A simulator's base has 2 mm steel covers over live electrics, and a 34 mm round finger notch in one cover lets a hand lift the next. We need something under the notch that lets a fingertip in but no further, 120 a year, fixed for good to the steel cover. Measured from the notch's centre, the cover's edge is 11.3 mm ahead, with the next cover lying on top of it, and a stiffening rib starts 21.7 mm behind. Cables pass 26 mm below the sheet, and people step on the cover.

A closed cup does this. I turn it from 42 mm steel bar, drill it flat and mill it out. At 120 a year that needs no drawing tool, and mild steel welds straight to the cover.

The bore is 38 mm, 2 mm clear of the notch all round, so behind and beside it the rim lands on sound sheet. Ahead, the cup runs on under the next cover and leaves a 2 mm slit, too narrow for a finger. The outside radius of 21 mm just passes the rib at 21.7 mm. The cup is 20 mm high, which leaves 6 mm above the cables, and 18 mm deep inside, enough to hook a fingertip. Wall and floor are both 2 mm, like the cover, so neither burns through first in welding. The outer edges have 0.5 mm chamfers.

The model, in FreeCAD:

```python
"""Finger cup. Its axis runs through the notch's centre; z = 0 is the underside of its floor, and its rim, at z = 20, meets the underside of the cover."""

import FreeCAD as App
import Part
from FreeCAD import Vector

COVER_T = 2
CUP_D, CUP_H = 42, 20  # shuts each finger notch off from the electrics
EDGE = 0.5

# Edges that stand proud are chamfered.
cup = Part.makeCylinder(CUP_D / 2, CUP_H)
cup = cup.makeChamfer(EDGE, [e for e in cup.Edges if isinstance(e.Curve, Part.Circle)])

bore = Part.makeCylinder(CUP_D / 2 - COVER_T, CUP_H, Vector(0, 0, COVER_T))
cup = cup.cut(bore)

result = cup
Part.show(result)
```
